Design the moving half of a folding arm joint for a drone. Take x = 0 at the butt face, on the arm's axis, outward positive.

The fixed half is a 43 mm barrel with a flat face at x = 0. It has a 14.2 mm slot, 10 deep, and ears rounded at 5.5 mm about a vertical 5 mm pin at y = 15, which is pressed into them. Fillets of 2 mm at the ears' feet reach 7.2 mm from the pin's axis. The arm folds 110° towards +y, where bevels of 55° on each half should meet.

A lock sleeve slides over from outside and screws onto an M45 × 1.5 thread on the fixed half. Its bore is 43.2 mm, and a 45° lip inside narrows to 35.4; it must find its seat from x = 14.5. The pin should carry nothing once locked.

The arm is a carbon tube, 35 × 32 mm, starting at x = 19, with a 4 mm cross pin from above at x = 45. Leads with a 15.6 × 8.2 mm plug run through. Bending is 60 N·m at the fold. Six per craft, 900 a year.

Two jobs meet in this piece: it must lock solidly and carry a thin tube. I turn it from 6061-T6 and mill the tongue.

A 43 mm barrel ends in a 45° cone from x = 14.5, which the sleeve's lip pulls against the fixed half. The tongue is 14 mm thick, for 0.2 mm of play in the slot. Its pin hole is 5.1 mm, so the flat faces take the load once locked. Above and below the tongue, reliefs of 7.4 mm radius clear the fixed ears, and a 55° bevel stops the fold. With the slot 10 mm deep that stop is weak: beyond the reliefs the bevels meet on two patches of only 2.4 mm² each, which yield at about 10 N·m, or 20 N half a metre out. So I ask the fixed half's designer for a slot 8 mm deep, which still clears the tongue by 2 mm, as it reaches only 5.9 mm in; the bevels then also meet across the tongue, over another 13 mm², and hold about 45 N·m. The tongue below fits either depth, but the stop stays weak until the slot is cut to 8 mm.

The tube goes over a 31.9 mm spigot, 40 mm long. That leaves a thin bond line over about 4,000 mm², and a hole for the cross pin fixes the tube's angle. Bored to 25 mm, the spigot sees about 29 MPa. The leads pass through 18 mm, flared at the fold.

The part in CadQuery (millimetres):

```python
"""Hinge tongue."""

import math
import cadquery as cq

LEAD_IN = 0.5
TUBE_D = 35
TUBE_BORE = 32
FOLD = 110
PIN_Y = 15
PIN_D = 5
BARREL_D = 43
WAY_D = 18
KNUCKLE_R = 5.5
KNUCKLE_FILLET = 2
RELIEF_R = 7.4
TONGUE_T = 14
WAY_FLARE = (1, 2.5)  # the leads' way passes an XT60 plug, and has no square edge
CONE_X = 14.5  # the sleeve's lip pulls on this 45 degree cone of the tongue
TONGUE_SHOULDER, SPIGOT_L, SPIGOT_BORE = 19, 40, 25  # bonded in the tube
TUBE_PIN = (4, 5)
TONGUE_PIN_X = 45


def lathe(profile):
    """A turned piece from its half section: (radius, length) corners."""
    return cq.Workplane("XY").polyline([(x, r) for r, x in profile]).close().revolve(360, (0, 0, 0), (1, 0, 0))


def pin_cylinder(radius, amount):
    """A cylinder on the pin's axis, reaching that far each way."""
    return cq.Workplane("XY", origin=(0, PIN_Y, 0)).circle(radius).extrude(amount, both=True)


def knuckle_plan(way, knuckle, amount):
    """One half of the fold, the root (way -1) or the arm (way 1), with its knuckle round the pin or its relief for the other's.
    The butt faces meet when the arm is open, the bevels when it is folded."""
    far = BARREL_D
    plan = (
        cq.Workplane("XY")
        .polyline([(0, -far), (0, PIN_Y), (way * far * math.tan(math.radians(FOLD / 2)), PIN_Y + far), (way * 3 * far, PIN_Y + far), (way * 3 * far, -far)])
        .close()
        .extrude(amount, both=True)
    )
    if not knuckle:
        return plan.cut(pin_cylinder(RELIEF_R, amount))
    return (
        plan.union(pin_cylinder(KNUCKLE_R, amount))
        .edges("|Z")
        .filter(lambda e: abs(math.dist((e.Center().x, e.Center().y), (0, PIN_Y)) - KNUCKLE_R) < 0.01 and way * e.Center().x > -0.01)
        .fillet(KNUCKLE_FILLET)
    )


def funnel(bore):
    """How far the point of a drill of that size leads into the leads' way."""
    return (bore - WAY_D) / 2 / math.tan(math.radians(59))


FLARE_R = WAY_D / 2 + WAY_FLARE[0]
SPIGOT_R, SPIGOT_END = TUBE_BORE / 2 - 0.05, TONGUE_SHOULDER + SPIGOT_L
SPIGOT_FLOOR = TONGUE_SHOULDER + 4
TONGUE_OUTSIDE = [(BARREL_D / 2, -KNUCKLE_R), (BARREL_D / 2, CONE_X), (TUBE_D / 2, CONE_X + (BARREL_D - TUBE_D) / 2), (TUBE_D / 2, TONGUE_SHOULDER), (SPIGOT_R, TONGUE_SHOULDER), (SPIGOT_R, SPIGOT_END - 1), (SPIGOT_R - 1, SPIGOT_END)]
TONGUE_INSIDE = [(SPIGOT_BORE / 2 + LEAD_IN, SPIGOT_END), (SPIGOT_BORE / 2, SPIGOT_END - LEAD_IN), (SPIGOT_BORE / 2, SPIGOT_FLOOR), (WAY_D / 2, SPIGOT_FLOOR - funnel(SPIGOT_BORE)), (WAY_D / 2, WAY_FLARE[1]), (FLARE_R, 0), (FLARE_R, -KNUCKLE_R)]
TONGUE_HOLE = PIN_D + 0.1  # locked, the pin is idle

plan = knuckle_plan(1, False, BARREL_D).union(knuckle_plan(1, True, TONGUE_T / 2))
tube_pin = cq.Workplane("XY", origin=(TONGUE_PIN_X, 0, SPIGOT_R)).circle(TUBE_PIN[0] / 2).extrude(-TUBE_PIN[1])
tongue = (
    lathe(TONGUE_OUTSIDE + TONGUE_INSIDE)
    .intersect(plan)
    .cut(pin_cylinder(TONGUE_HOLE / 2, BARREL_D / 2))
    .cut(tube_pin)
)

result = tongue
```
